Please design the support for the free end of a 12 mm ball screw. Dimensions in mm: depths from the support's outer face, heights from the foot of the steel rail that it stands on.

The rail is 24 wide and 8.5 high and starts at depth 3. M4 screws come up through it at ±6, depths 8 and 16.5, and enter 6. The screw's bearing, 19 outside, sits at depth 9 to 15, height 27.1, and must slide as the screw warms.

Side covers pass on both sides: inner faces ±23, feet that reach in to ±12.3 with their tops at height 2.7 and 1.5 radii in the corners, slot backs ±20.2 above height 28.4, lips' underside at 40 with ±12.6 open between them. Each takes an M3 at depth 7, height 19.5. A strip clamp needs M3 at ±9.5, depth 5, height 42.2. Two 8 x 13 bumpers at ±14.5, height 27.1, end at depth 28 and may take 1,500 N together. An end cap is held from behind by 3 x 20 screws at ±16, height 13.1, which must project about 6. We need 1,500 a year.

The bearing carries no thrust, so its 19 mm seat runs straight through the block and lets it slide. That also makes it one boring cut. The block is milled from 6061 and anodised, with the seat masked.

It is 20 long, which puts the bumpers' ends at 28 with 8 mm standing out. Their holes are 5 deep and stop where the bearing begins; beyond it only 1.25 mm of wall remains between hole and bore, and 0.45 mm at their chamfered mouths, where the bearing does not press.

The section is 46 wide below and 39.2 above, clear of the covers' slots, and its top at 40 carries their lips. A tongue 24.6 wide rises between the lips to 42.2 for the strip clamp.

Cap screws sit in 6.5 mm counterbores that leave 13.8 mm of block, so 20 mm screws project 6.2.

A 1,500 N blow 18.6 mm above the rail loads the two inner M4 screws, 13.5 mm from the rail's end, with about 1 kN each at most.

The part in build123d (millimetres):

```python
"""Front block."""

from build123d import *

PITCH, CORE, CLEAR = {3: 0.5, 4: 0.7, 5: 0.8}, {3: 2.5, 4: 3.3, 5: 4.2}, {3: 3.4, 4: 4.5}
TAP_SHORT = 5.8
TAP_LONG = 7.5
LEAD_IN = 0.4
TOP = 42.2
AXIS = 27.1
RAIL_W = 24
RAIL_H = 8.5
RAIL_SCREW_X = 6
FRONT_SCREWS_Y = (8, 16.5)
SIDE_IN = 23
SIDE_SCREW_Y = 7
SIDE_SCREW_Z = 19.5
OPENING = 12.6
LIP_Z = 40
SPIGOT_SECTION = [(SIDE_IN, 4.6), (SIDE_IN, 23.5), (19.6, 27, 7), (19.6, LIP_Z)]
FRONT_L = 20
GROOVE_W = RAIL_W + 0.05
TONGUE_W = 2 * OPENING - 0.6
BUMPER_HOLE = 7.5
BUMPER_IN = 5
BUMPER_X = 14.5
CAP_HOLE_X = 16
CAP_HOLE_Z = 13.1
CAP_SCREW_SEAT = 13.8
CAP_SCREW_BORE = 6.5
FLOATING = (8, 19, 6)
CLAMP_SCREW_X = 9.5
FRONT_CLAMP_Y = 5
UP = (Align.CENTER, Align.CENTER, Align.MIN)
DOWN = (Align.CENTER, Align.CENTER, Align.MAX)


def rearward(x, y, z):
    return Location((x, y, z), (-90, 0, 0))


def outward(x, y, z):
    return Location((x, y, z), (0, 90 if x > 0 else -90, 0))


def downward(x, y, z):
    return Location((x, y, z), (180, 0, 0))


def both_sides(half):
    return half + [(-x, *rest) for x, *rest in reversed(half)]


def outline(corners):
    """A polygon through (x, y) or (x, y, radius)."""
    with BuildSketch() as sketch:
        Polygon(*[c[:2] for c in corners], align=None)
        for x, y, r in [c for c in corners if len(c) == 3]:
            fillet(sketch.vertices().sort_by_distance((x, y, 0))[0], r)
    return sketch.sketch


def tapped(size, depth):
    """A blind thread; its core hole goes two pitches deeper."""
    Cylinder(size / 2, depth, align=DOWN, mode=Mode.SUBTRACT)
    Cylinder(CORE[size] / 2, depth + 2 * PITCH[size], align=DOWN, mode=Mode.SUBTRACT)


def seat(d, depth):
    """A bore with a lead-in."""
    Cylinder(d / 2, depth, align=DOWN, mode=Mode.SUBTRACT)
    Cone(d / 2, d / 2 + LEAD_IN, LEAD_IN, align=DOWN, mode=Mode.SUBTRACT)


def block_features(rail_screws_y, side_y, clamp_y, bumper_place):
    """The rail's groove, and holes for rail, side covers, strip and bumpers."""
    with Locations((0, 0, RAIL_H)):
        Box(GROOVE_W, 100, RAIL_H, align=DOWN, mode=Mode.SUBTRACT)
    for side in (1, -1):
        with Locations(*[downward(side * RAIL_SCREW_X, y, RAIL_H) for y in rail_screws_y]):
            tapped(4, TAP_LONG)
        with Locations(outward(side * SIDE_IN, side_y, SIDE_SCREW_Z), Pos(side * CLAMP_SCREW_X, clamp_y, TOP)):
            tapped(3, TAP_SHORT)
        with Locations(Pos(side * BUMPER_X, 0, 0) * bumper_place):
            seat(BUMPER_HOLE, BUMPER_IN)


with BuildPart() as part:
    with BuildSketch(Plane.XZ):
        add(outline(both_sides(SPIGOT_SECTION)))
    extrude(amount=-FRONT_L)
    with Locations((0, FRONT_L / 2, LIP_Z)):  # tongue for the strip clamp
        Box(TONGUE_W, FRONT_L, TOP - LIP_Z, align=UP)
    with Locations(rearward(0, FRONT_L, AXIS)):
        seat(FLOATING[1], FRONT_L)
    with Locations(*[rearward(x, FRONT_L, CAP_HOLE_Z) for x in (CAP_HOLE_X, -CAP_HOLE_X)]):
        CounterBoreHole(CLEAR[3] / 2, CAP_SCREW_BORE / 2, FRONT_L - CAP_SCREW_SEAT)
    block_features(FRONT_SCREWS_Y, SIDE_SCREW_Y, FRONT_CLAMP_Y, rearward(0, FRONT_L, AXIS))

result = part.part
```
